- Holds the bonnet of a 3/4 inch diaphragm valve down on its body, and so keeps the diaphragm's rim tight.
- Datum: the flat top of the body's block. From it rises a neck of 316L stainless, threaded M42 x 1.5 from 2.5 to 12.
- The bonnet's flange is 37.9 across, and its top is 14.2 above the datum. Over it stands a barrel 22 across, which the part must pass.
- Load: gas at 10 bar on 35 diameter gives 960 N, and the seat's reaction in the shut valve 1,320 N. Together that is 2.3 kN, besides the tightening.
- It is tightened by spanner, and must come off again without seizing.
- A helium probe must be able to find a leak past the diaphragm's rim.
- Exhausted cabinet, 5 to 40 C, outside the gas.
- Two valves a product: 400 a year.

A union nut presses the bonnet straight down, so the bonnet needn't turn on the thin diaphragm. It is turned from 304 hexagon bar, which brings its spanner flats with it. Stainless on stainless can seize, so the thread is greased at assembly; that it comes off again is to be tested.

- **Hexagon 46:** the next smaller standard size, 41, is less than the 42 thread. At the flats 1.9 of wall is left over the thread's run-out. The section there is 430 mm2, so 2.3 kN pulls with 5 MPa.
- **Crown 3.5 thick, with a 22.2 hole:** it passes the barrel and bears on the flange. This is the weakest place, with about 51 MPa in bending (17 N/mm x 6.1 mm x 6 / 3.5²). The tightening comes on top, and is to be tested.
- **Length 16.7:** it starts 1 above the block, so it never bottoms there before the bonnet is tight.
- **Leak port, 1.5:** it opens into the gap between the neck's end and the crown, where gas that passes the diaphragm's rim collects.

The model, in CadQuery:

```python
"""Main valve nut. z = 0 is the valve's flow axis, 17 below the flat top of the body's block."""

import math
import cadquery as cq

LOOSE = 0.2
block_top = 17
neck = 42  # the thread for the bonnet nut
ledge = 26  # the height of the diaphragm's rim
foil = 0.2  # its thickness
stem = 16
flats = 46
NECK_RELIEF = 2.5
BONNET_FLANGE, NUT_CROWN = 5, 3.5
LEAK_PORT = 1.5  # in each bonnet nut, so that a helium probe finds a leaking diaphragm

rim_z = ledge + foil  # the top of the diaphragm's rim
barrel = stem + 6

low, run_out = block_top + 1, rim_z + BONNET_FLANGE - NECK_RELIEF
shoulder = rim_z + BONNET_FLANGE
top = shoulder + NUT_CROWN

# A hexagon with its corners chamfered at both ends.
r, corner = flats / 2 - 0.2, 0.6 * flats
drop = (corner - r) * math.tan(math.radians(30))
chamfers = (
    cq.Workplane("XZ")
    .polyline([(0, low), (r, low), (corner, low + drop), (corner, high := top - drop), (r, top), (0, top)])
    .close()
    .revolve(360, (0, 0), (0, 1))
) if False else (
    cq.Workplane("XZ")
    .polyline([(0, low), (r, low), (corner, low + drop), (corner, top - drop), (r, top), (0, top)])
    .close()
    .revolve(360, (0, 0), (0, 1))
)
nut = (
    cq.Workplane("XY", origin=(0, 0, low))
    .polygon(6, flats / math.cos(math.radians(30)))
    .extrude(top - low)
    .intersect(chamfers)
)

# Half section of the bore: the thread, its relief and the way through for the barrel.
bore = (
    cq.Workplane("XZ")
    .moveTo(0, low)
    .lineTo(neck / 2, low)
    .lineTo(neck / 2, run_out)
    .lineTo((neck + LOOSE) / 2, run_out)
    .lineTo((neck + LOOSE) / 2, shoulder)
    .lineTo((barrel + LOOSE) / 2, shoulder)
    .lineTo((barrel + LOOSE) / 2, top)
    .lineTo(0, top)
    .close()
    .revolve(360, (0, 0), (0, 1))
)
leak_port = (
    cq.Workplane("XZ", origin=(0, 0, (run_out + shoulder) / 2))
    .circle(LEAK_PORT / 2)
    .extrude(-flats)
)

result = nut.cut(bore).cut(leak_port)
```
